It closes the sealed motor box of a pool robot against 0.5 bar. Two motor shafts pass through it.

Datum: the pump shaft at the box's sealing face; x right, y forward, z up, in mm.

- Box rim: x -112 to 116, y -43 to 79, corners R18, 7.5 mm wide; 3 mm O-ring in the box, its middle line 4 mm in from the rim's outer edge.
- Box screw holes: x -88, -28, 32, 92 at y -46 and 82; also (-115, 18), (119, 10). Pins: (-115, -12), (119, -17).
- Motor plate: top face at z 12; screws from below at (-92, -22), (-92, 43), (-48, 0), (-28, 43), (94, -10), (38, 30); motor screw heads stand up to 3.1 above it, 8 mm wide at (±14.1, ±14.1) and 5.6 mm wide at (37.3, -11.9), (60.6, -25.3), (60.6, 1.5).
- Pump: 22 mm pilot up to z 15.5, then seal 8 × 22 × 7.
- Second shaft at (49.3, -18): bearing 6 × 15 × 5 from z 24, seal 6 × 16 × 7 from z 29.5.
- Duct legs: (±75, -33.5), (±52, 36), at z 28.
- Power socket: M20 with flat, (80, 46), face z 15.5.
- Impeller, radius 36, at z 42: no 12 mm finger may reach it from below.
- Diverter, a cup that the second shaft turns round the impeller: its gear, radius 43.2, and the shaft's pinion start at z 38 and must run clear.
- 30,000 a year.

Pressure sets the wall. Across 107 mm a 3.5 mm plate sees about 28 MPa at 0.5 bar if it stands alone. Glass-filled polypropylene takes that and doesn't soak up water, and the motor plate lying flat beneath shares the load. Inside corners are rounded to half the wall.

Shaft seals need true seats. One 22 mm bore takes both the pump motor's pilot and its seal, so the motor centres the seal. The second shaft has a 15 mm seat for the bearing and a 16 mm one for the seal. All are moulded with stock and bored in one set-up.

Blisters clear the motors' screw heads, so the plate can touch the flat underside everywhere else and pass on its heat. Posts rise to z 28 for the duct's legs and over the plate's screws; their holes are blind, so no screw opens a leak.

Eighteen vanes stand in a ring under the impeller's rim. Water passes, but the gaps at their inner ends are under 10 mm.

CAD program (CadQuery, mm):

```python
"""Box cover. The brief's datum, the pump shaft at the box's sealing face, lies at (0, 262, 132) here; the axes point the same way."""

import math
import cadquery as cq

BOX_CENTRE, BOX_SIZE, BOX_CORNER = (2, 280), (220, 114), 14
BOX_WALL = 3.5
FLANGE_Z = 132
FLANGE_T = 3.5
COVER_Z = 147.5
BOX_ROOT = BOX_WALL / 2  # radius of the inside corners of box and cover, which bear the water's pressure
BOX_SCREWS = [*((x, y) for x in (-88, -28, 32, 92) for y in (216, 344)), (-115, 280), (119, 272)]
BOX_PINS = [(-115, 250), (119, 245)]
PUMP_Y = 262
PUMP_PCD = 40
PUMP_PILOT = 22
PLATE_T = 3
PLATE_Z = COVER_Z - BOX_WALL - PLATE_T  # the plate lies flat under the cover, on thermal paste, and spreads the motors' heat to the water over it
PLATE_SCREWS = [(-92, 240), (-92, 305), (-48, 262), (-28, 305), (94, 252), (38, 292)]  # the last holds the clip for the supply leads
VALVE_MODULE, VALVE_TEETH, VALVE_PINION, VALVE_ANGLE, VALVE_Z = 1.5, 56, 14, -20, 170
VALVE_CENTRES = VALVE_MODULE * (VALVE_TEETH + VALVE_PINION) / 2
VALVE_MOTOR = (VALVE_CENTRES * math.cos(math.radians(VALVE_ANGLE)), PUMP_Y + VALVE_CENTRES * math.sin(math.radians(VALVE_ANGLE)))
VALVE_OFFSET = 7
VALVE_CAN_TURN = 150
VALVE_PCD = 31
VALVE_BEARING_Z = 156
VALVE_SEAL_Z = 161.5
VALVE_BOSS_Z = 169.3
CUP_R = 39.5
GUARD_VANES = 18
DUCT_LEGS, LEG_Z = [(s * x, y) for s in (1, -1) for x, y in ((75, 228.5), (52, 298))], 160
SOCKET = (80, 308)
SOCKET_FLAT = 9.3
PILOT = {3.5: 2.8, 4.2: 3.4}  # for thread-forming screws


def lean(degrees):
    return math.tan(math.radians(degrees))


def polar(r, degrees):
    return r * math.cos(math.radians(degrees)), r * math.sin(math.radians(degrees))


def drafted(by, z0, z1, draft=1.0):
    """The box's outline, so much further out, from z0 to z1, narrowing by the draft angle on its way."""
    bottom, top = (
        cq.Sketch().rect(BOX_SIZE[0] + 2 * g, BOX_SIZE[1] + 2 * g).vertices().fillet(BOX_CORNER + g)
        for g in (by, by - (z1 - z0) * lean(draft))
    )
    return (
        cq.Workplane("XY", origin=(*BOX_CENTRE, z0))
        .placeSketch(bottom, top.moved(cq.Location((0, 0, z1 - z0))))
        .loft(ruled=True)
    )


def turned(points, at=(0, 0)):
    """A profile (r, z) revolved about an upright axis."""
    return cq.Workplane("XZ", origin=(*at, 0)).polyline(points).close().revolve(360, (0, 0, 0), (0, 1, 0))


def post(at, d, z0, z1, draft=1.0):
    """A round boss or hole of diameter d at z0, narrowing by the draft angle toward z1."""
    return turned([(0, z0), (d / 2, z0), (d / 2 - abs(z1 - z0) * lean(draft), z1), (0, z1)], at)


def pilot(at, screw, z0, z1):
    """The hole for a thread-forming screw that enters at z0, with its lead-in."""
    r, way = PILOT[screw] / 2, math.copysign(1, z1 - z0)
    return turned([(0, z0 - way), (r + 0.5, z0 - way), (r + 0.5, z0), (r + 0.05, z0 + way * 0.6), (r + 0.05 - abs(z1 - z0) * lean(0.65), z1), (0, z1)], at)


PUMP_HOLES = [polar(PUMP_PCD / 2, 45 + 90 * k) for k in range(4)]
VALVE_HOLES = [(x, y - VALVE_OFFSET) for x, y in (polar(VALVE_PCD / 2, 30 + 60 * k) for k in range(6))]


def box_ears(places, w, h):
    """Ears w by h round the places, reaching 2 mm further inward than outward."""
    return (
        cq.Workplane("XY", origin=(0, 0, FLANGE_Z))
        .pushPoints(places)
        .box(w, h, FLANGE_T, centered=(True, True, False))
        .edges("|Z")
        .fillet(3.9)
    )


def on_valve_motor(point):
    """A point of the diverter's motor, in the robot's plan."""
    motor = cq.Location((*VALVE_MOTOR, 0), (0, 0, 1), VALVE_CAN_TURN)
    return (motor * cq.Location((*point, 0))).toTuple()[0][:2]


def cover_bores(stock):
    """22 H7 for the pump motor's pilot and its seal; 15 H7 for the diverter's 696 bearing and 16 H8 for its seal. They are moulded with stock, and bored."""
    r, top = PUMP_PILOT / 2 - stock, COVER_Z + 8
    pump = [(r - stock / 2, PLATE_Z), (r, top - 0.9 - 2 * stock), (PUMP_PILOT / 2 + 0.5, top), (0, top)]
    top = VALVE_BOSS_Z
    valve = [(6.3, PLATE_Z), (6.5, VALVE_BEARING_Z), (7.5 - 1.3 * stock, VALVE_BEARING_Z), (7.5 - stock, VALVE_SEAL_Z), (8 - 1.3 * stock, VALVE_SEAL_Z), (8 - stock, top - 0.8 - 2 * stock), (8.45, top), (0, top)]
    return [turned([(0, PLATE_Z), *bore], at) for bore, at in ((pump, (0, PUMP_Y)), (valve, VALVE_MOTOR))]


def motor_screws():
    """Place, head diameter and head height of the screws that hold both motors on the plate."""
    return [*(((x, PUMP_Y + y), 8, 3.1) for x, y in PUMP_HOLES), *((on_valve_motor(p), 5.6, 2.4) for p in VALVE_HOLES[::2])]


def socket_barrel(z0, z1, play=0.0):
    flat = cq.Workplane("XY", origin=(SOCKET_FLAT + play, 0, z0)).box(3, 24, z1 - z0, centered=(False, True, False))
    return cq.Workplane("XY", origin=(0, 0, z0)).circle(10 + play).extrude(z1 - z0).cut(flat)


stock = 0

under = COVER_Z - BOX_WALL
flange_top = FLANGE_Z + FLANGE_T

# flange and cover, which meet in a round root
cover = (
    drafted(4, FLANGE_Z, flange_top)
    .union(drafted(-0.3, FLANGE_Z + 1, COVER_Z))
    .edges(cq.selectors.BoxSelector((-109, 222, flange_top - 0.1), (113, 338, flange_top + 0.1), boundingbox=True))
    .fillet(BOX_ROOT)
)

# ears for the screws and pins
long_sides = [(x, y + math.copysign(2, BOX_CENTRE[1] - y)) for x, y in BOX_SCREWS[:8]]
short_sides = [(x + math.copysign(2, BOX_CENTRE[0] - x), y) for x, y in BOX_SCREWS[8:] + BOX_PINS]
cover = cover.union(box_ears(long_sides, 8, 12)).union(box_ears(short_sides, 12, 8))

# bosses
cover = cover.union(post((0, PUMP_Y), PUMP_PILOT + 6.4, under, COVER_Z + 8))
cover = cover.union(post(VALVE_MOTOR, 21.6, under, VALVE_BOSS_Z, 0.6))
for p in DUCT_LEGS + PLATE_SCREWS:
    cover = cover.union(post(p, 8.6, under + 1, LEG_Z))
for p, d, h in motor_screws():
    cover = cover.union(post(p, d + 6, under + 1, under + h + 3, 3))  # blisters over their heads

# inside
cover = (
    cover.cut(drafted(-BOX_WALL, FLANGE_Z - 1, under))
    .edges(cq.selectors.BoxSelector((-130, 200, under - 0.1), (130, 360, under + 0.1), boundingbox=True))
    .fillet(BOX_ROOT)
)

vanes = (
    cq.Workplane("XY", origin=(0, PUMP_Y, COVER_Z - 1))
    .polarArray(CUP_R - 3.8, 0, 360, GUARD_VANES)
    .rect(7.5, 2.2)
    .extrude(VALVE_Z - COVER_Z, taper=0.7)
)
cover = cover.union(vanes)  # they keep fingers from the impeller

# bores, screw holes and the socket's opening
for bore in cover_bores(stock):
    cover = cover.cut(bore)
for p, d, h in motor_screws():
    cover = cover.cut(post(p, d + 1, under, under + h + 0.4, 2))
for p in PLATE_SCREWS:
    cover = cover.cut(pilot(p, 4.2, under, LEG_Z - 3))
for p in DUCT_LEGS:
    cover = cover.cut(pilot(p, 4.2, LEG_Z, under + 2.5))
cover = cover.cut(socket_barrel(140, 150, 0.15).translate((*SOCKET, 0)))
for places, d in ((BOX_SCREWS, 3.9), (BOX_PINS, 3.2)):
    cover = cover.cut(cq.Workplane("XY", origin=(0, 0, 130)).pushPoints(places).circle(d / 2).extrude(7))

result = cover
```
